- Seals the joint of a motor controller's housing under a drone's arm.
- Datum: middle of the joint.
- One side is a flat metal plate. The other is a plastic rim, 128 × 76 mm outside with 7 mm corners and a 2 mm wall. In the middle of one short side, a rubber lead seal 4 mm thick takes the place of 42 mm of that wall.
- M4 screws pass at (±57, ±32) through posts of 11 × 9 mm.
- The closed joint is meant to leave 1.15 mm under the rim and the posts, but has no hard stop there. Under the lead seal it leaves 1.5 mm.
- The plate is the controller's heat sink and runs hot. Outside are spray mist, dust and hose water, to IP55.
- The housing is opened for repair and closed again.
- 80,000 a year.

This joint is flat and warm, and has to survive reopening. Silicone keeps its spring at the heat sink's temperature, and a sheet 1.5 mm thick closes to 1.15 mm. That is 23% squeeze, enough to follow a moulded rim without loading it hard. But the rubber cannot hold the joint at 1.15 mm by itself: at 1 N m an M4 screw pulls about 1.2 kN, several times what this squeeze takes, and crushes it. So the housing's designer is asked to give each post an oblong collar round its screw, 9 mm along the housing and 7 mm across, that reaches 1.15 mm below the rim and lands on the plate. A stop beside the screw would let the plate bend and crush the rubber all the same. Round the post's 5.5 mm bore the collar has 29 mm², so 1.2 kN loads it to about 42 MPa, which glass-filled nylon bears. The gasket's screw holes are 9.2 × 7.2 mm, to fit over the collars. That leaves 0.9 mm of each post pressing on rubber all round the hole.

The outline follows the rim. A band 4 mm wide covers the 2 mm wall and leaves 2 mm inside it for misplacement. At the corners it widens to pads of 14 × 12 mm, so rubber surrounds each screw hole and water cannot creep in along a screw. The collars also locate the gasket.

Under a lead seal 17.5 mm high the joint misses IP55: the gap there is 1.5 mm, as thick as the sheet, so 42 mm of the gasket has no squeeze and hose water can get in. The lead seal's designer is therefore asked to make it 1 mm longer at its foot, 18.5 mm high. With the sheet that makes 20 mm of rubber in the 19 mm between the plate and the top of the seal's notch, a squeeze of 5%.

With one thickness and no lips, a steel-rule die cuts it from sheet in one stroke.

The part in build123d (millimetres):

```python
"""Controller gasket."""

import math
from build123d import *

SIDES = (1, -1)
ESC_SIZE = (128, 76)
ESC_SCREWS = (114, 64)
GASKET_FREE = 1.5


def grid(across, along):
    return [(i * across / 2, j * along / 2) for i in SIDES for j in SIDES]


def workplanes(on):
    return [place.location if isinstance(place, Plane) else place for place in (on if isinstance(on, list) else [on])]


def pad(face, start, end, draft=0, on=Plane.XY, mode=Mode.ADD):
    """Extrudes a sketch from one height to another; with draft it narrows on the way."""
    prism = Solid.extrude(face, (0, 0, end - start))
    if draft:
        walls = [wall for wall in prism.faces() if abs(wall.normal_at().Z) < 0.5]
        prism = prism.draft(walls, Plane.XY, math.copysign(1, end - start) * draft)
    add([place * Pos(0, 0, start) * prism for place in workplanes(on)], mode=mode)


def controller_gasket_face():
    with BuildSketch() as face:
        RectangleRounded(ESC_SIZE[0], ESC_SIZE[1], 7)
        RectangleRounded(ESC_SIZE[0] - 8, 52, 2, mode=Mode.SUBTRACT)
        RectangleRounded(100, ESC_SIZE[1] - 8, 2, mode=Mode.SUBTRACT)
        with Locations(grid(*ESC_SCREWS)):
            RectangleRounded(9.2, 7.2, 3.5, mode=Mode.SUBTRACT)  # over the collars of the housing's posts
    return face.face()


with BuildPart() as gasket:
    pad(controller_gasket_face(), 0, GASKET_FREE)

result = gasket.part
```
